A toy quadcopter needs a cover for its electronics that also shows the pilot which end is the nose. Datum: floor under the centre of the rotor square, nose to -y, z up.

- It stands on four duct lips, 37 mm outside diameter, tops at z 20.5, centred at (±23, ±23). The 35.6 mm inlets inside them stay open to the air above.
- It is held by two frame pegs of 1.3 mm diameter at y 0, z 17.2, with shoulders at x ±20.4 and tips at x ±21.2. It goes on from above without tools.
- It clears the screw heads, up to z 20.2, at 18 mm from the centre on both axes, and a power socket 7 mm wide, y 22.5 to 30, up to z 20.4.
- A 30 mm aerial wire lies under it, up to z 23.9.
- Nothing above z 32.
- A thumb presses on it with 20 N; the 24 g craft falls from 1.5 m.
- 300,000 a year.

The cover is a 1 mm ABS shell, injection moulded. Four concave flanks follow the ducts at 18 mm radius and lean back 15 degrees, so the inlets stay open. Their lower edges rest on the outer 0.5 mm of each lip and carry the thumb's force there. That ledge is narrow and needs a press test.

Two side tabs reach down to z 15.3. Each has a 1.6 mm eye that snaps over a peg with about 0.6 mm of lap. The eyes lie across the mould's opening direction, so each needs a slide; the tabs' 6 degree lean frees the rest. Plain tabs would be too stiff to snap: 1 mm thick and free for only 4.1 mm above the eye's lower edge, they would strain by 1.5 × 1 × 0.62 / 4.1² = 5.5%, where ABS bears about 2%. So a 0.5 mm slit on each side frees them up to z 21.9, just under the deck, and the slide thins them from outside to 0.6 mm: 1.5 × 0.6 × 0.62 / 5.5² = 1.8%.

A flat nose with three louvres, a cockpit rising to z 28 and a spine that ends as a tail fin tell front from back. The fin runs on to y 29.8 over the power socket, and its underside slopes up to clear it. Just ahead of that slope a rear wall that ended level with the duct lips would pass only 0.1 mm over the socket, less than the parts' tolerance; its lower edge is cut up to z 20.8 there, 8 mm wide, which leaves 0.4 mm. A solid fin would be about 3 mm thick at its root, and solid facets ahead of the shoulders would reach 2 mm. Both would sink and slow the moulding, so they are hollowed from below to a wall of 1 to 1.3 mm. The fin's hollow runs through the rear wall and leaves a small opening over the socket. A pad behind the louvres keeps the wall from thinning where they are sunk.

CAD program (build123d, mm):

```python
"""Canopy."""

import functools
import math
from build123d import *

ON_BASE = (Align.CENTER, Align.CENTER, Align.MIN)
ROTOR = 23  # half the side of the rotor square
DUCT_Z1 = 20.5
PEG_Z = 17.2
PEG_D = 1.3
PEG_PLAY = 0.15
SKIN = 1
CROWN_Z, CROWN_R = 24.2, 165
WING_X, WING_LEAN, NOSE_Y, DECK_END_Y = 21.15, 6, -26.4, 26.2
FLANK_R, FLANK_LEAN = 18, 15  # the flanks stand on the duct lips
TAB_Z, TAB_HALF, TAB_TIP_HALF = 15.3, 3.2, 2.8
TAB_ROOT_Z, TAB_SLIT, TAB_T = 21.9, 0.5, 0.6  # slits free the tabs up to the deck, and they are thinned, so that they bend over the pegs
CHIN_Z, CHIN_HALF, CHIN_TIP_HALF = 18.4, 4.2, 3.3
SOCKET_WAY_W, SOCKET_WAY_Z = 8, 20.8  # relief in the rear wall's lower edge, over the power socket
PANEL_H, TAIL_Y = 0.25, 29.8
LOUVRE_Y, LOUVRE_PITCH, LOUVRE_W, LOUVRE_L, LOUVRE_DEPTH = -22.1, 1.9, 3.8, 1.2, 0.5
GRILLE, GRILLE_DEPTH = (4.6, 5.9), 0.2  # the sunk field in which the louvres lie
COCKPIT_HOLE_Y, COCKPIT_HOLE_D = -4.9, 1
FEATURE_Z = 22.4  # cockpit and shoulders rise from this level, under the deck
COCKPIT = [(-16.8, 2.6, 23.9), (-13.5, 4.2, 25.6), (-9.5, 5.3, 26.9), (-5, 5.9, 27.7), (-1, 5.9, 28.0)]  # y, half width, top
SPINE = [(-1.6, 1.9, 27.6), (8, 1.6, 26.8), (18, 1.3, 25.6), (TAIL_Y, 0.9, 24.0)]  # y, half width of the ridge, top
SPINE_LEAN, SPINE_DEPTH = 36, 4.8
SHOULDER = [(-3.6, 5.3, 25.9, 9.7, 24.4), (2, 5.3, 26.4, 8.9, 24.4), (10.6, 4.9, 24.7, 5.8, 24.2)]  # y, ridge x and z, eave x and z
CHEEK = [(-11.5, 3.5, 23.6, 7.5, 23.3), (-9, 4.2, 24.9, 9, 23.6), (-3.2, 4.2, 25.6, 9.4, 23.9)]  # the facets ahead of the shoulders
PANEL = [(18.2, 6), (17.6, 1.5), (15.8, -1.8), (13.2, -2.9), (10.8, -1.6), (9.6, 1.5)]


def tan(degrees):
    return math.tan(math.radians(degrees))


def rotor_places():
    """Front left, front right, rear right, rear left."""
    return [(ROTOR, -ROTOR), (-ROTOR, -ROTOR), (-ROTOR, ROTOR), (ROTOR, ROTOR)]


def across(y):
    """The plane across the craft at y, with x and z as its own x and y."""
    return Plane.XZ.offset(-y)


def polygon_face(plane, points):
    return Face(Wire.make_polygon([plane.from_local_coords(p) for p in points]))


def canopy_deck(wall, lift=0.0):
    """The cross-shaped deck, with arms to nose, tail and sides: a shallow crown between four concave flanks. wall: so much inside the skin."""
    z0, z1 = TAB_Z - 1 - wall, CROWN_Z + 1
    with BuildPart() as deck:
        with BuildSketch(Plane.XY.offset(z0)):
            grown = (DUCT_Z1 - z0) * tan(WING_LEAN) - wall
            with Locations((0, (NOSE_Y + DECK_END_Y) / 2)):
                Rectangle(2 * (WING_X + grown), DECK_END_Y - NOSE_Y + 2 * grown)
        extrude(amount=z1 - z0, taper=WING_LEAN)
        with Locations(Location((0, 0, CROWN_Z + lift - CROWN_R), (90, 0, 0))):
            Sphere(CROWN_R - wall, rotation=(0, 0, -90), mode=Mode.INTERSECT)
        flank = lambda z: FLANK_R + wall + (z - DUCT_Z1) * tan(FLANK_LEAN)
        with Locations(*[Location((x, y, z0), (0, 0, 0 if x > 0 else 180)) for x, y in rotor_places()]):
            Cone(flank(z0), flank(z1), z1 - z0, align=ON_BASE, mode=Mode.SUBTRACT)
    return deck.part


def cockpit(wall):
    sections = []
    for k, (y, half, top) in enumerate(COCKPIT):
        y += wall * (k == 0) - wall * (k == len(COCKPIT) - 1)
        top += wall * 0.45 * (k == 0)
        with BuildSketch(across(y)) as section:
            with BuildLine():
                w, z = half - wall * 1.05, top - wall * 1.08
                roof = Bezier((-w, FEATURE_Z), (-0.72 * w, z + (z - FEATURE_Z) / 3), (0.72 * w, z + (z - FEATURE_Z) / 3), (w, FEATURE_Z))
                Line(roof @ 1, roof @ 0)
            make_face()
        sections.append(section.sketch.face())
    return loft(sections, mode=Mode.PRIVATE)


def spine(wall):
    """The ridge behind the cockpit, which narrows and runs out as the tail fin."""
    rows = SPINE if not wall else [(SPINE[0][0] - 2, *SPINE[0][1:]), *SPINE[1:-1], (TAIL_Y - wall / 2, *SPINE[-1][1:])]  # the room runs on into the fin
    sections = []
    for y, half, top in rows:
        ridge, z = half - wall * 0.5, top - wall * 1.03
        base = top - SPINE_DEPTH - wall * 0.3
        foot = ridge + (z - base) * tan(SPINE_LEAN)
        sections.append(polygon_face(across(y), [(-foot, base), (foot, base), (ridge, z), (-ridge, z)]))
    return loft(sections, mode=Mode.PRIVATE)


def pods(rows, wall):
    """A pair of faceted wedges beside the cockpit."""
    sections = []
    for k, (y, ridge_x, ridge_z, eave_x, eave_z) in enumerate(rows):
        y += wall * (k == 0) - wall * (k == len(rows) - 1)
        ridge_z, eave_z, eave_x = ridge_z - 1.1 * wall, eave_z - 1.1 * wall, eave_x - 0.3 * wall
        half = [(eave_x + 0.3, FEATURE_Z - 0.7 - wall), (eave_x, eave_z), (ridge_x, ridge_z), (1, ridge_z - 0.9)]
        sections.append(polygon_face(across(y), half + [(-x, z) for x, z in half[::-1]]))
    return loft(sections, ruled=True, mode=Mode.PRIVATE)


@functools.cache
def canopy_body(wall=0.0):
    """The canopy's outer shape as one solid, or the room inside it."""
    with BuildPart() as body:
        add(canopy_deck(wall))
        if not wall:
            fillet([e for f in body.faces().filter_by(GeomType.SPHERE) for e in f.edges()], 0.35)
            with BuildPart(mode=Mode.PRIVATE) as panels:  # raised panels on the rear of the wings
                with BuildSketch(Plane.XY.offset(DUCT_Z1 + 0.5)):
                    with BuildLine():
                        edge = Spline(*PANEL)
                        Polyline(edge @ 1, (0, PANEL[-1][1]), (0, DECK_END_Y), (PANEL[0][0], DECK_END_Y), edge @ 0)
                    make_face()
                    mirror(about=Plane.YZ)
                extrude(amount=5, dir=(0, 0, 1))
                add(canopy_deck(0.45, 0.45 + PANEL_H), mode=Mode.INTERSECT)
            add(panels.part)
        add(cockpit(wall))
        add(spine(wall))
        add(pods(SHOULDER, wall))
        front, middle, (y, *rear) = CHEEK
        add(pods([front, middle, (y + 2 * wall, *rear)], wall))  # their room runs on into that of the shoulders
    return body.part


def crown(y):
    """The plane that touches the deck's crown on the centre line at y."""
    slope = math.asin(y / CROWN_R)
    return Plane((0, y, CROWN_Z - CROWN_R * (1 - math.cos(slope))), x_dir=(1, 0, 0), z_dir=(0, math.sin(slope), math.cos(slope)))


def tail_cut():
    """The fin's underside rises toward its tip."""
    return Solid.extrude(polygon_face(Plane.YZ.offset(-8), [(DECK_END_Y - 0.3, DUCT_Z1 - 1), (TAIL_Y + 1, DUCT_Z1 - 1), (TAIL_Y + 1, DUCT_Z1 + 3.2), (DECK_END_Y - 0.3, DUCT_Z1)]), (16, 0, 0))


@functools.cache
def make_canopy():
    with BuildPart() as below:  # all that lies under the duct lips, but for the two tabs and the chin
        with Locations((0, 0, DUCT_Z1 - 10)):
            Box(80, 80, 10, align=ON_BASE)
        with Locations((WING_X, 0, DUCT_Z1), (-WING_X, 0, DUCT_Z1)):  # the slits beside the tabs
            Box(3 * SKIN, 2 * (TAB_HALF + TAB_SLIT), TAB_ROOT_Z - DUCT_Z1, align=ON_BASE)
        with BuildSketch(Plane.YZ):
            Polygon((-TAB_TIP_HALF, TAB_Z), (TAB_TIP_HALF, TAB_Z), (TAB_HALF, TAB_ROOT_Z), (-TAB_HALF, TAB_ROOT_Z), align=None)
        extrude(amount=40, both=True, mode=Mode.SUBTRACT)
        with BuildSketch(across(NOSE_Y + 2 * SKIN)):
            Polygon((-CHIN_TIP_HALF, CHIN_Z), (CHIN_TIP_HALF, CHIN_Z), (CHIN_HALF, DUCT_Z1), (-CHIN_HALF, DUCT_Z1), align=None)
        extrude(amount=4 * SKIN, mode=Mode.SUBTRACT)
    with BuildPart() as canopy:
        add(canopy_body())
        add(canopy_body(SKIN), mode=Mode.SUBTRACT)
        add(below.part, mode=Mode.SUBTRACT)
        add(tail_cut(), mode=Mode.SUBTRACT)
        with Locations((0, DECK_END_Y - 1.2, DUCT_Z1 - 1)):  # room over the power socket, back to where the fin's slope clears it
            Box(SOCKET_WAY_W, 1.5, SOCKET_WAY_Z - DUCT_Z1 + 1, align=(Align.CENTER, Align.MIN, Align.MIN), mode=Mode.SUBTRACT)
        outside = lambda z: WING_X - SKIN + TAB_T + (DUCT_Z1 - z) * tan(WING_LEAN)
        with BuildSketch(Plane.XZ):  # the tabs are thinned from outside
            for side in (1, -1):
                Polygon(*[(side * outside(TAB_Z - 1), TAB_Z - 1), (side * (WING_X + 2), TAB_Z - 1), (side * (WING_X + 2), TAB_ROOT_Z), (side * outside(TAB_ROOT_Z), TAB_ROOT_Z)][::side], align=None)
        extrude(amount=TAB_HALF + TAB_SLIT / 2, both=True, mode=Mode.SUBTRACT)
        with BuildSketch(crown(LOUVRE_Y).offset(-SKIN / 2)):  # pad behind the louvres
            Rectangle(GRILLE[0] + 1, GRILLE[1] + 0.4)
        extrude(amount=-SKIN / 2 - LOUVRE_DEPTH, taper=20)
        with BuildSketch(crown(LOUVRE_Y).offset(0.1)):
            Rectangle(*GRILLE)
        extrude(amount=-GRILLE_DEPTH - 0.1, taper=15, mode=Mode.SUBTRACT)
        with BuildSketch(crown(LOUVRE_Y).offset(0.1)):
            with GridLocations(0, LOUVRE_PITCH, 1, 3):
                Rectangle(LOUVRE_W + 0.2, LOUVRE_L + 0.2)
        extrude(amount=-LOUVRE_DEPTH - 0.1, taper=15, mode=Mode.SUBTRACT)
        with Locations((0, COCKPIT_HOLE_Y, CROWN_Z)):
            Cylinder(COCKPIT_HOLE_D / 2, 5, align=ON_BASE, mode=Mode.SUBTRACT)
        with BuildSketch(Plane.YZ):  # eyes for the frame's pegs
            with Locations((0, PEG_Z)):
                Circle(PEG_D / 2 + PEG_PLAY)
        extrude(amount=2 * WING_X, both=True, mode=Mode.SUBTRACT)
    return canopy.part


result = make_canopy()
```
